Between a robot's elbow joint and its forearm the structure has to turn through 90°. Take the centre of the elbow's face as origin, with z out of the face: there a ring 117.4 mm across sits on a 90 mm pilot, with eight M4 on a 103 mm circle. The forearm's face looks along x, with its centre at x = 66.2, z = −49.2 mm; it is 85 mm across, with a 63 mm pilot and eight M3 on a 74 mm circle. Outside the screws an O-ring of 1 mm cord seals on each face, on a circle of 114 mm at the elbow and 81 mm at the forearm; its groove is in the part that is screwed on, so the face stays flat there. On each face the screws start at 22.5° and a 3 mm dowel sits at 11.25° on the same circle, counted from x on the elbow's face and from y toward z on the forearm's. Four cables up to 3 mm thick pass through, the elbow's peak moment is 157 Nm, and the outside is in reach of people's hands. The yearly need is 600.

The shape is a short, curved pipe that changes from 117 to 85 mm, and people may touch it, so it should have no ribs or edges. Casting A356 over a sand core gives that directly. Only the two faces, their pilots and holes are machined.

The wall is 4 mm. Near the forearm, the narrowest section, 157 Nm gives 157,000/(π × 40.5² × 4) = 7.6 MPa, so load does not call for more.

The screws do need depth. The elbow's flange is 12 mm thick for M4 holes that end 10.3 mm down, point included. The forearm's is 10 mm for M3 holes of 8.4 mm. Both sets stay blind, so even a screw that is too long can't reach the cables. The hollow's tightness doesn't depend on that, as both O-rings lie outside the screws. The bores through the flanges, 87 and 60 mm, leave the cables plenty of room.

The model, in FreeCAD:

```python
"""Elbow bend."""

import math
import FreeCAD as App
import Part
from FreeCAD import Vector

WRIST_OFFSET = 156.3  # J5 beside the plane of J1
COUNT = 8  # screws in each ring
LARGE = dict(out=100.2, branch=80.8)
MEDIUM = dict(r=58.7, out=81.5, pilot=45, link_bolts=51.5, link_screw=("ISO4762", 4, 12, 7))
SMALL = dict(r=42.5, out=54.5, branch=51.5, pilot=31.5, link_bolts=37, link_screw=("ISO7380", 3, 8, 6))
CHAMFER = 0.5
DOWEL = dict(d=3, long=8, angle=11.25)  # clocks each ring and adapter
BEND_END = 66.2
BEND_ROWS = [(15, 6.9, 118, 57.2), (30, 6.3, 108.3, 54.6), (45, 6, 100.2, 51.2), (60, 6, 95, 47.8), (75, 6.3, 92.4, 44.8)]
BEND_WALL, BEND_FLANGE = 4, 12
WRIST = SMALL["out"] + SMALL["branch"]
ARM_OFFSET = LARGE["out"] + LARGE["branch"]
BEND_DEPTH = ARM_OFFSET - MEDIUM["out"] - (WRIST_OFFSET - WRIST)
RING_ANGLES = [360 / COUNT * (i + 0.5) for i in range(COUNT)]
PITCH = {2: 0.4, 2.5: 0.45, 3: 0.5, 4: 0.7, 5: 0.8, 6: 1, 10: 1.5}
POINT = 0.3  # a twist drill's point, over its diameter


def on_circle(r, angle, z=0):
    return Vector(r * math.cos(math.radians(angle)), r * math.sin(math.radians(angle)), z)


def bend_body(inset=0):
    """The elbow bend: z = 0 is its face toward J3, x = BEND_END its face toward the forearm."""
    rows = [
        (0, BEND_END - MEDIUM["r"], BEND_END + MEDIUM["r"], MEDIUM["r"]),
        *BEND_ROWS,
        (90, BEND_DEPTH - SMALL["r"], BEND_DEPTH + SMALL["r"], SMALL["r"]),
    ]
    rings = []
    for angle, near, far, half in rows:
        c, s = math.cos(math.radians(angle)), math.sin(math.radians(angle))
        out = Vector(c, 0, s)
        centre = Vector(BEND_END, 0, 0) - out * ((near + far) / 2)
        points = []
        for k in range(36):
            p = on_circle(1, 10 * k)
            points.append(centre + out * ((far - near - 2 * inset) / 2 * p.x) - Vector(0, (half - inset) * p.y, 0))
        curve = Part.BSplineCurve()
        curve.interpolate(Points=points, PeriodicFlag=True, Parameters=[float(k) for k in range(37)])
        rings.append(Part.Wire([curve.toShape()]))
    return Part.makeLoft(rings, True, False, False, 8)


def turned(points):
    """A solid of revolution about z from an outline of (r, z) corners."""
    outline = Part.makePolygon([Vector(r, 0, z) for r, z in points + points[:1]])
    return Part.Face(outline).revolve(Vector(0, 0, 0), Vector(0, 0, 1), 360)


def drilled(at, along, d, depth, wide, thread):
    """A hole from at along a way: depth is that of its full diameter."""
    hole = turned([(0, -0.1), (wide / 2, -0.1), (wide / 2, thread), (d / 2, thread), (d / 2, depth), (0, depth + POINT * d)])
    return hole.transformed(App.Placement(at, App.Rotation(Vector(0, 0, 1), along)).toMatrix())


def tapped(at, along, size, grip):
    pitch = PITCH[size]
    thread = round(grip + 1.6 * pitch, 1)
    return drilled(at, along, round(size - pitch, 2), round(thread + 1.7 * pitch, 1), size, thread)


def reamed(at, along, size, depth):
    return drilled(at, along, round((size - 0.1) * 20) / 20, depth + 0.7, size, depth)


def face_holes(j, place):
    """The screw ring and dowel hole of a face that takes an output ring or an adapter; place has z out of the face."""
    way = place.Rotation.multVec(Vector(0, 0, -1))
    _, size, _, grip = j["link_screw"]
    holes = [tapped(place.multVec(on_circle(j["link_bolts"], a)), way, size, grip) for a in RING_ANGLES]
    holes.append(reamed(place.multVec(on_circle(j["link_bolts"], DOWEL["angle"])), way, DOWEL["d"], DOWEL["long"] / 2 + 1.5))
    return holes


def pilot_bore(j, place):
    r = j["pilot"]
    return turned([(0, 1), (r + CHAMFER + 1, 1), (r, -CHAMFER), (r, -3), (0, -3)]).transformed(place.toMatrix())


BEND_FACES = (
    App.Placement(),
    App.Placement(Vector(BEND_END, 0, -BEND_DEPTH), App.Rotation(Vector(0, 1, 0), Vector(0, 0, 1), Vector(1, 0, 0))),
)


def bend_room():
    """The cored hollow of the bend, with a flange left at each face."""
    between = Part.makeBox(200, 200, 200, Vector(BEND_END - BEND_FLANGE + 2 - 200, -100, -BEND_FLANGE - 200))
    mouths = [
        Part.makeCylinder(j["pilot"] - 1.5, 20 + deep, Vector(0, 0, -deep)).transformed(place.toMatrix())
        for j, place, deep in zip((MEDIUM, SMALL), BEND_FACES, (BEND_FLANGE + 3, BEND_FLANGE + 1))
    ]
    return bend_body(BEND_WALL).common(between).fuse(mouths)


bend = bend_body().cut(bend_room())
for j, place in zip((MEDIUM, SMALL), BEND_FACES):
    bend = bend.cut(pilot_bore(j, place))
    bend = bend.cut(face_holes(j, place))

result = bend
Part.show(result)
```
